If someone yanks the mains cord of this appliance, the pull must not reach the wires. The round cord is 6.5 mm in diameter and lies on a narrow rib. Two plastic bosses, 7.6 mm across at the top, stand 8 mm either side of the cord's centre line, and their tops are 5.2 mm above the rib. Your part presses the cord down and is held by one 3.5 mm thread-forming screw in each boss, with heads 6.6 mm across. The cord must hold against a 100 N pull. Live wires end close by, so the part must insulate and must not feed a flame. It sits inside a warm motor base. Quantity is 100,000 a year.

A flat bar is enough, because the bosses already set the squeeze: with the bar down on them, the 6.5 mm cord is pressed to 5.2 mm over the rib. The fitter cannot overtighten it.

To hold 100 N with friction of 0.3 on two faces, the bar must press with 100 / 0.6 = 167 N. Over the 16 mm between the screws that bends a bar 10 mm wide and 4 mm thick to 167 x 16 / 4 / 26.7 = 25 MPa. Flame-retardant nylon carries this and insulates. Whether 1.3 mm of squeeze gives that force is to be tested on the cord.

The bar is 26 mm long with 2 mm corner radii. Its two 4 mm holes give the 3.5 mm screws a little play, and 5 mm beyond each hole's centre covers the boss and the screw's head. It is moulded in a plain two-plate mould, with slight draft on the edges.

CAD program (CadQuery, mm):

```python
"""Cord clamp."""

import cadquery as cq

DRAFT = 0.5
GRIP_HOLES = (-8, 8)
GRIP_T = 4

# Drawn on the top face and extruded down, narrowing toward z = 0
body = (
    cq.Workplane(cq.Plane(origin=(0, 0, GRIP_T), xDir=(1, 0, 0), normal=(0, 0, -1)))
    .sketch()
    .rect(2 * GRIP_HOLES[1] + 10, 10)
    .vertices()
    .fillet(2)
    .finalize()
    .extrude(GRIP_T, taper=DRAFT)
)

holes = (
    cq.Workplane("XY")
    .pushPoints([(x, 0) for x in GRIP_HOLES])
    .circle(2)
    .extrude(GRIP_T)
)

result = body.cut(holes)
```
